One frame inside a pipette's handle carries motor, screw drive, circuit board and volume encoder. Sizes in mm: heights from its underside, distances from the lead screw's axis.
- Handle foot: posts with 1.8 pilot holes, 6.5 to each side, meet the underside
- Ball bearing 8 x 2.5 on the axis, pushing up with 50 N
- Motor 12 x 10: face at 4.2, axis 7.33 in front, 4 boss, M1.6 holes 4.5 aside
- Optical sensor 8 x 7 x 3.5 astride the screw at 4.2
- Screw 3.5 thick, up to 21.8; a cell 4.05 behind, from 10 up, needs 0.9 to swell
- Encoder: 12 wide, 6.5 high, M7 bush 5 in front, face at 56.3
- Cap: at 57.7, screws 8.6 aside, 7.33 in front
- Board: 13.7 in front; 2.4 holes at 47, 7 aside; 1.3 hole at 10.5, 7.2 right; plug pushes 10 N sideways
- 12,000 a year

Gears, screw and encoder all take their places from this frame, so I make it one moulding, in PA6-GF30 for stiffness and for its screw bosses.

The deck is 4.2 mm thick. A 7.98 mm seat grips the bearing, and the 1.7 mm left above it takes the push: 50/(π x 8 x 1.7) = 1.2 MPa in shear. A 4.05 mm hole round the motor's boss sets the gear centres.

Two rails, 1.8 mm thick, pass the motor with 0.3 mm to spare and carry a 1.4 mm shelf. Its hole is open to the rear, so the encoder slides in with its bush. Two ledges 0.1 mm under the body hold it until its nut is on.

A 1 mm wall behind the screw keeps it off the cell and leaves the 0.9 mm for swelling. It stands on a bridge over the sensor.

The board rests on two bosses and two pads. A 1.2 mm pin on one pad takes most of the plug's push. Even all 10 N is only 10/1.13 = 9 MPa in shear. It bends the pad harder, 3.65 mm above a root of 3 x 1.5 mm: 10 x 3.65/(3 x 1.5²/6) = 32 MPa, still well under the 100 MPa or so that moist PA6-GF30 bears.

The part in CadQuery (millimetres):

```python
"""Chassis. Its underside lies at z = 182.5, the lead screw's axis at x = y = 0, and the front faces -y."""

import math
import cadquery as cq

DRAFT = 0.6
LEAN = math.tan(math.radians(DRAFT))
SCREW, PILOT, CLEAR = 2.2, 1.8, 2.4  # tapping screws and their holes
MODULE = 0.5
PINION_TEETH = 15
NUT_TEETH = 14
MESH_PLAY = 0.08
MOTOR_Y = -MODULE * (PINION_TEETH + NUT_TEETH) / 2 - MESH_PLAY
MOTOR_BOSS, BOSS_PLAY = 4, 0.05  # the gearbox's boss locates the motor in the deck
LEAD_D = 3.5
BEARING_D = 8
BEARING_H = 2.5
DECK_Z = 182.5
DECK_TOP = 186.7
BOLT_X = 6.5
RAIL_X, RAIL_T, RAIL_FRONT, RAIL_REAR = 6.3, 1.8, -10.5, -2.8
MOTOR_T = 10
MOTOR_SCREW_X = 4.5
SENSOR_W, SENSOR_H, SHIELD_Y, SHIELD_T, SHIELD_TOP = 8, 3.5, 2.15, 1, 207
BOARD_Y, BOARD_T, BOARD_SCREWS = -13.7, 1, [(-7, 229.5), (7, 229.5)]
BOARD_PIN, BOARD_PIN_D = (RAIL_X + RAIL_T / 2, 193), 1.2
WHEEL_Y = -5
ENCODER_Z = 238.8
ENCODER_BUSH = 7
ENCODER_H = 6.5
SHELF_TOP = 240.2
CAP_SCREWS = [(-8.6, MOTOR_Y), (8.6, MOTOR_Y)]


def box(xs, ys, zs):
    size = [abs(b - a) for a, b in (xs, ys, zs)]
    return cq.Workplane("XY", origin=(min(xs), min(ys), min(zs))).box(*size, centered=False)


def across(*outline):
    """A side view, from (y, z) corners, drawn right across the product."""
    return cq.Workplane("YZ", origin=(-50, 0, 0)).polyline(outline).close().extrude(100)


def deck_holes():
    """Bearing seat, motor boss and screws: all drawn from below."""
    deck = DECK_TOP - DECK_Z + 1
    motor_screws = [(-MOTOR_SCREW_X, MOTOR_Y), (MOTOR_SCREW_X, MOTOR_Y)]
    return (
        cq.Workplane("XY", origin=(0, 0, DECK_Z))
        .circle((BEARING_D - 0.02) / 2).extrude(BEARING_H)
        .pushPoints([(0, 0)]).circle((BEARING_D - 1.2) / 2).extrude(deck)
        .pushPoints([(0, MOTOR_Y)]).circle((MOTOR_BOSS + BOSS_PLAY) / 2).extrude(deck)
        .pushPoints([(-BOLT_X, 0), (BOLT_X, 0)]).circle(CLEAR / 2).extrude(deck)
        .pushPoints(motor_screws).circle(1.8 / 2).extrude(deck)
        .pushPoints(motor_screws).circle(3.5 / 2).extrude(BEARING_H)
    )


def cap_screw_holes():
    return cq.Workplane("XY", origin=(0, 0, SHELF_TOP)).pushPoints(CAP_SCREWS).circle(PILOT / 2).extrude(-6.8)


def make_shield():
    """A channel round the lead screw keeps the cell off it. It stands on a bridge over the home sensor, and the motor backs it."""
    bridge, half = DECK_TOP + SENSOR_H + 0.1, SENSOR_W / 2 + 0.05
    front, rear, inside = MOTOR_Y + MOTOR_T / 2 + 0.15, SHIELD_Y + SHIELD_T, LEAD_D / 2 + 0.5
    wall = [
        (inside, SHIELD_Y),
        (inside + 0.1, front),
        (inside + SHIELD_T + 0.1, front),
        (inside + SHIELD_T + 0.2, SHIELD_Y),
        (half + 1.3, SHIELD_Y),
        (half + 1.3, rear),
    ]
    channel = (
        cq.Workplane("XY", origin=(0, 0, bridge))
        .polyline(wall + [(-x, y) for x, y in wall[::-1]]).close()
        .extrude(SHIELD_TOP - bridge)
    )
    return (
        box((-half - 1.3, half + 1.3), (SHIELD_Y + 0.3, 5), (DECK_TOP - 1, bridge + 1.2))
        .cut(box((-half, half), (0, 6), (DECK_TOP - 1, bridge)))
        .union(channel)
    )


outer = RAIL_X + RAIL_T
chassis = (
    cq.Workplane("XY", origin=(0, 0, DECK_Z))
    .polyline([
        (-9.1, MOTOR_Y - 5), (9.1, MOTOR_Y - 5), (9.3, MOTOR_Y), (8.7, 2.3),
        (5.4, 5.6), (-5.4, 5.6), (-8.7, 2.3), (-9.3, MOTOR_Y),
    ])
    .close()
    .extrude(DECK_TOP - DECK_Z)
)
behind = MOTOR_Y + MOTOR_T / 2  # the deck has draft behind the motor's seat
chassis = chassis.cut(across((behind, DECK_TOP), (behind + 10, DECK_TOP - 10 * LEAN), (behind + 10, DECK_TOP + 1)))

for y in (RAIL_FRONT, RAIL_REAR):
    rails = (
        cq.Workplane("XZ", origin=(0, MOTOR_Y, 0))
        .pushPoints([(s * (RAIL_X + RAIL_T / 2), (DECK_Z + SHELF_TOP) / 2) for s in (-1, 1)])
        .rect(RAIL_T, SHELF_TOP - DECK_Z - 1)
        .extrude(MOTOR_Y - y, taper=DRAFT)
    )
    chassis = chassis.union(rails)

# the shelf that encoder and cap are clamped to
chassis = chassis.union(box((-outer, outer), (RAIL_FRONT, -1.5), (ENCODER_Z, SHELF_TOP)))
encoder_slot = (
    cq.Workplane("XY", origin=(0, WHEEL_Y, ENCODER_Z))
    .circle(ENCODER_BUSH / 2 + 0.1)
    .extrude(5)
    .polyline([
        (-ENCODER_BUSH / 2 - 0.1, 0), (ENCODER_BUSH / 2 + 0.1, 0),
        (ENCODER_BUSH / 2 + 0.3, 5), (-ENCODER_BUSH / 2 - 0.3, 5),
    ])
    .close()
    .extrude(5)
)
chassis = chassis.cut(encoder_slot)

board_posts = (
    cq.Workplane("XZ", origin=(0, MOTOR_Y, 0))
    .pushPoints(BOARD_SCREWS)
    .circle(SCREW + 0.1)
    .extrude(MOTOR_Y - BOARD_Y, taper=DRAFT)
)
chassis = chassis.union(board_posts)
for x, z in BOARD_SCREWS:
    # a ledge holds the encoder until its nut is on
    chassis = chassis.union(box((x, 0.7 * x), (MOTOR_Y - 3, MOTOR_Y + 0.8), (z, ENCODER_Z - ENCODER_H - 0.1)))
board_front = cq.Workplane("XZ", origin=(0, BOARD_Y, 0))
chassis = chassis.cut(board_front.pushPoints(BOARD_SCREWS).circle(PILOT / 2).extrude(-6))

# rests for the board; a pin on one takes the push of the plug
x, z = BOARD_PIN
rests = (
    cq.Workplane("XZ", origin=(0, RAIL_FRONT, 0))
    .pushPoints([(-x, z), (x, z)])
    .rect(1.5, 3)
    .extrude(RAIL_FRONT - BOARD_Y, taper=DRAFT)
)
pin = board_front.pushPoints([BOARD_PIN]).circle(BOARD_PIN_D / 2).extrude(BOARD_T - 0.1)
chassis = chassis.union(rests).union(pin)

cap_bosses = cq.Workplane("XY", origin=(0, 0, SHELF_TOP)).pushPoints(CAP_SCREWS).circle(SCREW).extrude(-7.8)
chassis = chassis.union(make_shield()).union(cap_bosses)
chassis = chassis.cut(deck_holes()).cut(cap_screw_holes())

result = chassis
```
